Design the body of a red 32 A, 400 V five-pin panel socket, 200,000 a year. Datum: plug axis and panel face, z forward, y up.

- Plug: shroud 63.4 mm outside, 55.6 mm inside, 45 mm long, 6 × 3 mm key at the bottom. Four 6 mm pins and, at the key, an 8 mm earth pin, 72° apart on a 30.3 mm circle.
- Contacts enter from behind: three phases 8.0 mm across to z = 37.5, neutral (right of earth) to 40, earth 10.2 mm to 45. Behind, each has a square-cornered terminal block, 10 × 8 mm, the earth's 10 × 10 mm, which begins at z = -4, the neutral's at -1.5.
- Their carrier seats at z = -4 on three 2.9 mm tapping screws.
- Panel: 58 mm hole, M4 countersunk screws on 56 × 56 mm, 1.8 mm left for a squeezed gasket.
- Lid: arm 23.4 mm wide on a 4 mm pin at y = 45.3, z = 46. It must stop at 110°. Its spring's leg pushes forward below the pin. Its heel, 15 mm wide, meets the stop; with the lid shut, the heel's back face is at z = 47.8, from y = 51.7 to 53.8.

A cable tug puts 150 N sideways on the mouth. Splashes; glow wire 850 °C.

The part holds live metal, is red and has a deep, detailed face, so it is injection moulded in flame-retardant PA6 with 0.5° draft.

The bore tapers from 65.1 mm at the mouth to 64.3 mm at the floor, which still clears the shroud. The insert is 51.8 mm across at its face. Live holes are 7 mm wide and refuse the 8 mm earth pin. The round barrel's wall is 2.1 to 2.4 mm over most of its height, and the insert is cored from behind so that no thick mass sinks. Five tubes inside it guide the contacts and reach back to trap them.

A 57 mm spigot passes the panel and carries three screw posts. Four solid feet, 9 mm across, set the gasket's 1.8 mm gap.

Two cheeks 24 mm apart hold the pin: bore 4.0 mm on the left, 3.92 mm on the right for a press fit. Between them, a sill takes the spring's leg and a buttressed wall stops the lid. The tug gives 150 × 56.5 = 8.5 N m at the flange.

The model, in CadQuery:

```python
"""Housing."""

import cadquery as cq
from math import cos, radians, sin, tan

DRAFT, CORE_DRAFT = 0.5, 0.6
SLOPE, CORE_SLOPE = tan(radians(DRAFT)), tan(radians(CORE_DRAFT))
LEAN = 0.1  # the draft of a short wall
WALL, EDGE, PLAY = 2.2, 0.6, 0.3
FLANGE, FLANGE_T, FLANGE_R = 70, 4, 6.5
FIXING, FIXING_D, FIXING_SINK = 56, 5.5, 9.2
SINK_TOP = FLANGE_T + FLANGE / 4 * SLOPE
SCALLOP_R, SCALLOP_TOP_R, SCALLOP_TOP = 6.8, 4.9, 12
SPIGOT_R, SPIGOT_END, HOLLOW_R = 28.5, -4, 30.6
GASKET_SEAT = 1.8
BACK_RIM = 1
FOOT_R = 4.5
PITCH_R, EARTH_AT, POLE_STEP = 30.3 / 2, 270, 72
MOUTH, BORE_R = 56.5, 32.55
FACE, INSERT_R = 54.5, 25.9
KEYWAY_W, KEYWAY_BOTTOM = 7.4, -38.7
RECESS_D, RECESS_FLOOR = 14, 48.5
NOTCH_R, NOTCH_CIRCLE = 3.6, 27.7
FLOOR, UNDERSIDE = 9, 7  # floor of the ring gap
INSERT_WALL, TUBE_WALL, BULGE_R, RECESS_BOSS_R = 1.9, 1.35, 5.8, 9
SEAM, BARREL_R = 46, 34.9
WAIST, WAIST_R, ROOT_R = 11, 34.3, 33.6
KEY_Y, KEY_R, KEY_BACK_R, KEY_RAMP = -34.6, 6.4, 5.6, 41.5
HINGE_Z, HINGE_Y, KNUCKLE_R = SEAM, 45.3, 5
CHEEK_IN, CHEEK_WEB, CHEEK_OUT, BOSS_R = 12, 14, 16, 4.2
CHEEK_FRONT, CHEEK_FOOT, SILL_TOP = HINGE_Z + KNUCKLE_R, 28, 37.5
CHEEK_LINE = [(FLANGE_T, 34.6), (20, 42.3), (36, 48.3), (CHEEK_FRONT, 50.9)]
GROOVE_ROWS, GROOVE_FOOT = [(FLANGE_T + 1, 32.2, 0.1), (WAIST, 35, 0.8), (40, 34.6, 0.8), (SEAM, 32.6, 0.3)], 30  # z, top, depth
PIN_D = 4
PIN_GRIP = 0.08
PIN_BORES = ((-1, PIN_D), (1, PIN_D - PIN_GRIP))  # of the left and the right cheek
LID_OPEN, ANVIL_W, ANVIL_L = 110, 13.4, 8  # the open stop
WIRE = 1.2
COIL_R = 4.1
SILL_LEAN = 8
COIL_OUT = COIL_R + WIRE / 2
LEG_ROOF = HINGE_Y + COIL_OUT
TAB_BACK = 49.6
HEEL_T = 1.8
ROOF_T = 1.6


class Pole:
    def __init__(self, pin, guide, lead_in, tip, shoulder):
        self.pin, self.guide, self.lead_in = pin, guide, lead_in
        self.tip, self.shoulder = tip, shoulder


LIVE = Pole(6, 7, 9, 37.5, SPIGOT_END)
EARTH = Pole(8, 9.2, 13, 45, SPIGOT_END)
NEUTRAL_LEAD = 2.5  # IEC 60309-2: the same sleeve, seated so that it makes after earth and before the phases
NEUTRAL = Pole(LIVE.pin, LIVE.guide, LIVE.lead_in, LIVE.tip + NEUTRAL_LEAD, LIVE.shoulder + NEUTRAL_LEAD)
TUBE_OVER = 1.8
POCKET_PLAY = 0.8
POST_AT, POST_CIRCLE, POST_R = (90, 234, 306), 25.1, 3.1
PILOT_D = 2.3
PILOT_L = 11.5


def polar(radius, angle):
    """A place on a circle round the plug's axis, with x pointing outward."""
    return cq.Location((0, 0, 0), (0, 0, 1), angle) * cq.Location((radius, 0, 0))


POLES = [(pole, polar(PITCH_R, EARTH_AT - k * POLE_STEP)) for k, pole in enumerate((EARTH, LIVE, LIVE, LIVE, NEUTRAL))]
NOTCHES = [polar(NOTCH_CIRCLE, EARTH_AT + (k + 0.5) * POLE_STEP) for k in range(len(POLES))]
FIXINGS = [cq.Location((x, y, 0)) for x in (-FIXING / 2, FIXING / 2) for y in (-FIXING / 2, FIXING / 2)]


def opened(angle):
    """What takes the shut lid to where it is open by angle."""
    return cq.Location((0, HINGE_Y, HINGE_Z)) * cq.Location((0, 0, 0), (1, 0, 0), -angle) * cq.Location((0, -HINGE_Y, -HINGE_Z))


def turned(*corners):
    """A solid of revolution about z from corners (radius, z) or, rounded, (radius, z, fillet)."""
    points = [corner[:2] for corner in corners]
    profile = cq.Sketch().polygon(points + points[:1])
    for x, z, radius in (corner for corner in corners if len(corner) == 3):
        profile = profile.reset().vertices(cq.selectors.NearestToPointSelector((x, z, 0))).fillet(radius)
    return cq.Workplane("XZ").placeSketch(profile.reset()).revolve()


def cone(bottom_r, top_r, bottom, top):
    """A cone about z between two heights."""
    return turned((0, bottom), (bottom_r, bottom), (top_r, top), (0, top))


def placed(tool, *places):
    """A copy of the tool at each of the places."""
    return cq.Workplane().newObject([tool.val().moved(place) for place in places])


def barrel():
    """Widest at the mould's seam, scalloped for the heads of the panel screws, with the keyway's bulge below."""
    body = turned((0, 1), (ROOT_R + 0.8, 1), (ROOT_R + 0.8, FLANGE_T - LEAN), (ROOT_R, FLANGE_T + EDGE, 1), (WAIST_R, WAIST, 40), (BARREL_R - LEAN, SEAM), (BARREL_R, SEAM),
                  (BARREL_R - LEAN, MOUTH, PLAY), (0, MOUTH))
    scallop = turned((0, 0), (SCALLOP_R, 0), (SCALLOP_R, FLANGE_T + 1.5, 6), (SCALLOP_TOP_R, SCALLOP_TOP), (0, SCALLOP_TOP))
    bulge = turned((0, UNDERSIDE - PLAY), (PLAY, UNDERSIDE - PLAY), (KEY_BACK_R - 2 * LEAN, UNDERSIDE, 1), (KEY_BACK_R, KEY_RAMP), (KEY_R, SEAM, 8),
                   (KEY_R - LEAN, MOUTH, PLAY), (0, MOUTH))
    return body.cut(placed(scallop, *FIXINGS)).union(placed(bulge, polar(KEY_Y, 90)))


def flange():
    # Its face falls to both sides by the draft of the mould's slides
    slab = (
        cq.Workplane(origin=(0, 0, FLANGE_T + 1))
        .placeSketch(cq.Sketch().rect(FLANGE + LEAN, FLANGE + LEAN).vertices().fillet(FLANGE_R).reset())
        .extrude(-FLANGE_T - 1, taper=DRAFT)
    )
    fall = FLANGE / 2 * SLOPE
    side = (
        cq.Workplane("XZ")
        .polyline([(0, 0), (FLANGE, 0), (FLANGE, FLANGE_T - fall), (0, FLANGE_T + fall)])
        .close()
        .extrude(FLANGE, both=True)
    )
    half = slab.intersect(side).edges().filter(lambda e: e.BoundingBox().zmin > 1 and e.Center().x > EDGE).fillet(EDGE)
    return half.mirror("YZ", union=True)


def cheek_outline(drop=0):
    """The cheek from the side, in z and y, lowered by drop."""
    foot, knee, middle, front = [(z, y - drop) for z, y in CHEEK_LINE]
    wire = (
        cq.Workplane()
        .moveTo(*knee)
        .threePointArc(middle, front)
        .lineTo(CHEEK_FRONT, CHEEK_FOOT - drop)
        .lineTo(FLANGE_T - 1, CHEEK_FOOT - drop)
        .lineTo(FLANGE_T - 1, foot[1])
        .lineTo(*foot)
        .close()
        .val()
    )
    return cq.Sketch().face(wire).vertices(">Y").fillet(KNUCKLE_R).reset()


def cheek():
    """The left hinge cheek: a web with a raised rim and a boss for the pin."""
    body = (
        cq.Workplane("ZY", origin=(1 - CHEEK_IN, 0, 0))
        .placeSketch(cheek_outline())
        .extrude(CHEEK_OUT - CHEEK_IN + 1)
        .faces("<X")
        .edges()
        .filter(lambda e: e.Center().y > BARREL_R)
        .fillet(EDGE)
    )
    recess = (
        cheek_outline(WALL)
        .push([(HINGE_Z, HINGE_Y)])
        .circle(BOSS_R, mode="s")
        .reset()
        .push([(HINGE_Z, HINGE_Y + KNUCKLE_R / 2)])
        .rect(2 * BOSS_R, KNUCKLE_R, mode="s")
        .reset()
        .push([(CHEEK_FRONT, HINGE_Y)])
        .rect(2 * WALL, 2 * HINGE_Y, mode="s")
        .reset()
        .clean()
        .vertices(">Y")
        .fillet(EDGE)
        .reset()
        .vertices(cq.selectors.BoxSelector((HINGE_Z, BARREL_R, -1), (CHEEK_FRONT, HINGE_Y, 1)))
        .fillet(EDGE)
        .reset()
    )
    body = body.cut(cq.Workplane("ZY", origin=(-CHEEK_WEB, 0, 0)).placeSketch(recess).extrude(CHEEK_OUT - CHEEK_WEB))
    # The web is thinned at its foot, against sink in the bore
    rows = [
        cq.Wire.makePolygon([cq.Vector(-CHEEK_WEB, top, z), cq.Vector(-CHEEK_WEB, GROOVE_FOOT, z), cq.Vector(depth - CHEEK_WEB, GROOVE_FOOT, z)], close=True)
        for z, top, depth in GROOVE_ROWS
    ]
    body = body.cut(cq.Workplane(obj=cq.Solid.makeLoft(rows, True)))
    inside = cq.Plane(origin=(-CHEEK_IN, HINGE_Y, 0), xDir=(0, 0, 1), normal=(1, 2 * SLOPE, 0))
    return body.cut(cq.Workplane(inside).rect(150, 100).extrude(5))


def anvil():
    """A wall with two buttresses, topped by the plane of the open lid's heel."""
    heel = opened(LID_OPEN) * cq.Location((0, LEG_ROOF + ROOF_T + PLAY, TAB_BACK - HEEL_T))
    heel_z = heel.toTuple()[0][2]
    height = HINGE_Y - CHEEK_FOOT

    def outline(inset):
        front, back = heel_z + LEAN - inset, heel_z + LEAN - ANVIL_L + inset
        hollow = heel_z - WALL + inset
        outer, inner = ANVIL_W / 2 - inset, ANVIL_W / 2 - WALL + inset
        return [(back, -outer), (front, -outer), (front, outer), (back, outer), (back, inner), (hollow, inner), (hollow, -inner), (back, -inner)]

    return (
        cq.Workplane("ZX", origin=(0, CHEEK_FOOT, 0))
        .polyline(outline(0))
        .close()
        .workplane(offset=height)
        .polyline(outline(height * CORE_SLOPE))
        .close()
        .loft(ruled=True)
        .cut(cq.Workplane(cq.Plane(heel)).rect(4 * ANVIL_W, 4 * ANVIL_W).extrude(ANVIL_W))
    )


def finger_r(pole):
    return (pole.pin + TUBE_OVER) / 2


def pocket_r(pole, z):
    return finger_r(pole) + POCKET_PLAY / 2 + (pole.tip + 2 * PLAY - z) * SLOPE


def tube_r(pole):
    return pocket_r(pole, UNDERSIDE) + TUBE_WALL


def contact_hole(pole):
    """From behind: the sleeve's pocket, the pin's guide, its lead-in and, for a live pole, the recess."""
    mouth, step, entry = pole.shoulder + PLAY, pole.tip + 2 * PLAY, FACE if pole is EARTH else RECESS_FLOOR
    recess = [] if pole is EARTH else [(RECESS_D / 2 - LEAN, entry, EDGE), (RECESS_D / 2, FACE)]
    return turned((0, mouth), (pocket_r(pole, mouth) + PLAY, mouth), (pocket_r(pole, mouth + 1), mouth + 1), (pocket_r(pole, step), step), (pole.guide / 2, step),
                  (pole.guide / 2 + LEAN, entry - (pole.lead_in - pole.guide) * 0.4), (pole.lead_in / 2, entry), *recess, (0, FACE))


def pocket_outlines(inner_r, inset, lean):
    """The pockets between the recesses, drawn in by lean."""
    pockets = (
        cq.Sketch()
        .circle(inner_r - inset - lean)
        .push(NOTCHES)
        .circle(BULGE_R + inset + lean, mode="s")
        .reset()
    )
    for pole, place in POLES:
        radius = tube_r(pole) + inset if pole is EARTH else RECESS_BOSS_R
        pockets = pockets.push([place]).circle(radius + lean, mode="s").reset()
    pockets = pockets.push([polar(1.5 * PITCH_R, EARTH_AT)]).rect(PITCH_R, WALL + 2 * lean, mode="s").reset()
    return list(pockets.clean().vertices().fillet(0.5 - lean).reset())


def insert_hollow():
    """The room behind the insert's face: five ribbed tubes stand in it, and pockets run on between the recesses."""
    roof = RECESS_FLOOR - WALL
    inner_r, depth = INSERT_R + (FACE - UNDERSIDE) * SLOPE - INSERT_WALL, roof - UNDERSIDE
    taper = depth * CORE_SLOPE
    inset = taper + LEAN / 2
    ribs = (
        cq.Workplane(origin=(0, 0, roof))
        .polarArray(PITCH_R, EARTH_AT, 360, len(POLES))
        .rect(PITCH_R, INSERT_WALL, centered=(False, True))
        .extrude(-depth, taper=CORE_DRAFT)
    )
    room = cone(inner_r, inner_r - taper, UNDERSIDE, roof).cut(placed(cone(BULGE_R, BULGE_R + taper, UNDERSIDE, roof), *NOTCHES))
    for pole, place in POLES:
        room = room.cut(placed(cone(tube_r(pole), tube_r(pole) + taper, UNDERSIDE, roof), place))
    room = room.cut(ribs)

    height = FACE - RECESS_FLOOR
    ends = pocket_outlines(inner_r, inset, height * CORE_SLOPE)
    for outline in pocket_outlines(inner_r, inset, 0):
        end = min(ends, key=lambda face: (face.Center() - outline.Center()).Length)
        wires = [outline.moved(cq.Location((0, 0, roof))).outerWire(), end.moved(cq.Location((0, 0, roof + height))).outerWire()]
        room = room.union(cq.Workplane(obj=cq.Solid.makeLoft(wires, True)))
    return room


def sill_back(y):
    """The sill leans as the spring's fixed leg does."""
    return HINGE_Z + (COIL_OUT + (y - HINGE_Y) * sin(radians(SILL_LEAN))) / cos(radians(SILL_LEAN)), y


left = cheek()
housing = barrel().union(flange()).union(left).union(left.mirror("YZ"))
housing = (
    housing.edges()
    .filter(lambda e: SEAM + 1 <= e.Center().z <= CHEEK_FRONT + LEAN)
    .filter(lambda e: CHEEK_IN + EDGE < abs(e.Center().x) < CHEEK_OUT + LEAN)
    .filter(lambda e: e.BoundingBox().ymax < BARREL_R)
    .fillet(EDGE)
)

# Between the cheeks: the sill that the spring bears on, and the anvil that stops the lid's heel
sill = (
    cq.Workplane("ZY")
    .polyline([sill_back(SILL_TOP), sill_back(CHEEK_FOOT), (CHEEK_FRONT, CHEEK_FOOT), (CHEEK_FRONT, SILL_TOP)])
    .close()
    .extrude(CHEEK_IN + EDGE, both=True)
)
housing = housing.union(sill).union(anvil())
for side, bore in PIN_BORES:
    outside = cq.Plane(origin=(side * CHEEK_OUT, HINGE_Y, HINGE_Z), xDir=(0, 1, 0), normal=(side, 0, 0))
    housing = housing.copyWorkplane(cq.Workplane(outside)).cskHole(bore, PIN_D + 2 * EDGE, 90, CHEEK_OUT)

# Bore and keyway, and the notched insert that stands in them
keyway = (
    cq.Workplane(origin=(0, KEYWAY_BOTTOM + KEYWAY_W, MOUTH))
    .slot2D(2 * KEYWAY_W, KEYWAY_W, 90)
    .extrude(FLOOR - MOUTH, taper=DRAFT)
)
housing = housing.cut(cone(BORE_R - (MOUTH - FLOOR) * SLOPE, BORE_R, FLOOR, MOUTH)).cut(keyway)
notch = cone(NOTCH_R - (FACE - FLOOR) * SLOPE, NOTCH_R, FLOOR, FACE)
notched = cone(INSERT_R + (FACE - FLOOR) * SLOPE, INSERT_R, FLOOR, FACE).cut(placed(notch, *NOTCHES))
housing = housing.union(notched)

# Back: gasket seat with four solid feet, spigot for the panel's cut-out, screw posts, coring, and tubes that reach back to the terminals
seat = (
    cq.Workplane()
    .rect(FLANGE - 2 * BACK_RIM, FLANGE - 2 * BACK_RIM)
    .extrude(GASKET_SEAT)
    .edges("|Z")
    .fillet(FLANGE_R - BACK_RIM)
    .cut(cq.Workplane().rarray(FIXING, FIXING, 2, 2).circle(FOOT_R).extrude(GASKET_SEAT))
)
spigot = turned((SPIGOT_R - WALL, UNDERSIDE), (SPIGOT_R - WALL + LEAN, SPIGOT_END), (SPIGOT_R - LEAN, SPIGOT_END), (SPIGOT_R, UNDERSIDE))
posts = [polar(POST_CIRCLE, angle) for angle in POST_AT]
housing = (
    housing.cut(seat)
    .cut(cone(HOLLOW_R, HOLLOW_R - LEAN, 0, UNDERSIDE))
    .union(spigot)
    .union(placed(cone(POST_R - LEAN, POST_R, SPIGOT_END, UNDERSIDE), *posts))
    .cut(placed(cone((PILOT_D + LEAN) / 2, (PILOT_D - LEAN) / 2, SPIGOT_END, SPIGOT_END + PILOT_L), *posts))
    .cut(insert_hollow())
)
for pole, place in POLES:
    length = UNDERSIDE - pole.shoulder - PLAY
    tube = cone(tube_r(pole) - length * SLOPE, tube_r(pole), UNDERSIDE - length, UNDERSIDE)
    housing = housing.union(placed(tube, place))

for pole, place in POLES:
    housing = housing.cut(placed(contact_hole(pole), place))
housing = (
    housing.copyWorkplane(cq.Workplane(origin=(0, 0, SINK_TOP)))
    .rarray(FIXING, FIXING, 2, 2)
    .cskHole(FIXING_D, FIXING_SINK, 90, FLANGE_T + 1)
)

result = housing
```
